A six-legged test robot stands on three feet on a slotted bed. Each foot joins a corner bar of the base to the bed and carries an oil manifold further out. One design must fit all three corners. Take x outward from the robot's axis and y sideways.

- Corner bar on top: flat underside, x 585 to 680 mm, y ±125. M10 threads at x 600.5 and 664.5, y ±35 and ±105; 10 mm dowels at x 632.5, y ±35.
- Manifold on top: x 785 to 915, y ±75; M12 screws come down at x 900, y ±60.
- Bed bolts are M24. At one corner a slot crosses at x 597.5, square to x. At the other two a slot runs at 60° to x and passes x 669.7 at y 160, on the left at one corner and on the right at the other. On the opposite side of each of these two, a second slot, square to the first, passes x 582.1 at y 160.
- Load: 35 kN down, 18 kN up.
- Nothing may stand proud underneath. Nine a year, indoors.

The foot is a spacer with threads, so it is laser-cut from S235 plate, drilled, reamed and tapped in a jig, and milled flat on both faces to 18 mm. Bar and bed then meet true surfaces.

The bar's eight screws come from below, with their heads sunk 10.5 mm. That hides a 10 mm head and leaves 7.5 mm of plate under it. The manifold's M12 threads go right through.

A slotted hole, 26 x 118 mm, lies at y 160 on each side, just past the bar's ends. It lets a bolt stand anywhere from x 580 to 672, which covers the slots at 582.1, 597.5 and 669.7, and the symmetry covers both hands. So every corner gets two bolts. A hole of 102 mm would do for the slots at 597.5 and 669.7, but it stops the bolt 13.5 mm short of the one at 582.1, and two corners would hang on a single bolt, 160 mm to one side of the pull. The longer holes leave 17 mm of plate at their inner ends.

The plate is 390 mm wide at the bolts and narrows to 160 mm under the manifold. Four M8 threads go right through it, so that screws from beneath the fixture hold it on the mill either way up, with their tips below the face. Plain 6.6 mm holes can't do that while the faces are milled: M6 heads would stand 6 mm above the face.

CAD program (FreeCAD, mm):

```python
"""Foot. The origin is on the underside, 850 mm out from the robot's axis (MANIFOLD_OUT); x runs outward and z up."""

import FreeCAD as App
import Part
from FreeCAD import Vector
from math import cos, radians, sin

UP, DOWN = Vector(0, 0, 1), Vector(0, 0, -1)
SIDES = (1, -1)
COS30 = cos(radians(30))
SIN30 = sin(radians(30))
M8, M10, M12 = 8, 10, 12
CLEAR = {M10: 11}


def drilled(at, way, d, depth):
    return Part.makeCylinder(d / 2, depth, Vector(*at), way)


def sunk(at, way, d, depth):
    """A counterbore or spot face."""
    return drilled(at, way, d, depth)


NODE_OUT = 675
NODE_ANCHOR = 20  # NODE_OUT + NODE_ANCHOR is how far from the robot's axis the surrounding cage is screwed to the bed; a cross slot runs under two of its three screws
LOWER_OUT = 535
BAR_IN = 50
BAR_OUT = 145
PAD_X = (BAR_IN + BAR_OUT) / 2
FOOT_T, FOOT_IN, FOOT_KNEE, FOOT_NECK, FOOT_OUT, FOOT_W, FOOT_NECK_W = 18, 550, 705, 775, 920, 390, 160
BED_PITCH = 250
BED_CROSS_SLOT = (NODE_OUT + NODE_ANCHOR) * SIN30
FOOT_BOLT_SIDE, BED_HOLE = 160, 26  # for the bed's M24 T-bolts
# At two corners the bed's slots run at 30 and 60 degrees to x: one bolt stands in each, at the inner end of one hole and the outer end of the other
FOOT_SLOT_IN, FOOT_SLOT_OUT = (2 * BED_PITCH - BED_CROSS_SLOT + FOOT_BOLT_SIDE * COS30) / SIN30, (2 * BED_PITCH + FOOT_BOLT_SIDE * SIN30) / COS30
FOOT_TOOLING, FOOT_TOOLING_SIDE = (565, 805), 60  # M8 threads that hold the foot on the mill, from beneath
FOOT_SCREWS, FOOT_SINK = [(s * 32, y) for s in SIDES for y in (-105, -35, 35, 105)], 10.5  # from below, into the base bar
FOOT_DOWELS = [(0, s * 35) for s in SIDES]
FOOT_DOWEL_D = 10
FOOT_SLOT_L = round(FOOT_SLOT_OUT - FOOT_SLOT_IN) + BED_HOLE + 4
DOWEL_SLIP = 0.03
MANIFOLD_OUT = 850
MANIFOLD_SCREWS = [(50, s * 60) for s in SIDES]
FOOT_HOLES = [drilled((x, y, FOOT_T), DOWN, M12, FOOT_T + 6) for x, y in MANIFOLD_SCREWS]
FOOT_HOLES += [drilled((x - MANIFOLD_OUT, s * FOOT_TOOLING_SIDE, FOOT_T), DOWN, M8, FOOT_T + 6) for x in FOOT_TOOLING for s in SIDES]
FOOT_BAR_X = LOWER_OUT + PAD_X - MANIFOLD_OUT
FOOT_HOLES += [drilled((FOOT_BAR_X + x, y, FOOT_T), DOWN, CLEAR[M10], FOOT_T) for x, y in FOOT_SCREWS]
FOOT_HOLES += [drilled((FOOT_BAR_X + x, y, FOOT_T), DOWN, FOOT_DOWEL_D + DOWEL_SLIP, FOOT_T) for x, y in FOOT_DOWELS]
FOOT_SINKS = [sunk((FOOT_BAR_X + x, y, 0), UP, 18, FOOT_SINK) for x, y in FOOT_SCREWS]


def both_sides(half):
    return half + [(x, -y) for x, y in reversed(half)]


def foot_outline():
    half = [(FOOT_OUT, FOOT_NECK_W / 2), (FOOT_NECK, FOOT_NECK_W / 2), (FOOT_KNEE, FOOT_W / 2), (FOOT_IN, FOOT_W / 2)]
    return [Vector(x - MANIFOLD_OUT, y, 0) for x, y in both_sides(half)]


def slot(x, y, length, width):
    r = width / 2
    h = length / 2 - r
    a, b = Vector(x - h, y - r, 0), Vector(x + h, y - r, 0)
    c, d = Vector(x + h, y + r, 0), Vector(x - h, y + r, 0)
    wire = Part.Wire([
        Part.LineSegment(a, b).toShape(),
        Part.Arc(b, Vector(x + h + r, y, 0), c).toShape(),
        Part.LineSegment(c, d).toShape(),
        Part.Arc(d, Vector(x - h - r, y, 0), a).toShape(),
    ])
    return Part.Face(wire).extrude(Vector(0, 0, FOOT_T))


FOOT_SLOTS = [((FOOT_SLOT_IN + FOOT_SLOT_OUT) / 2 - MANIFOLD_OUT, s * FOOT_BOLT_SIDE) for s in SIDES]

outline = foot_outline()
foot = Part.Face(Part.makePolygon(outline + outline[:1])).extrude(Vector(0, 0, FOOT_T))
foot = foot.cut([slot(x, y, FOOT_SLOT_L, BED_HOLE) for x, y in FOOT_SLOTS])
foot = foot.cut(FOOT_HOLES).cut(FOOT_SINKS)

result = foot
Part.show(result)
```
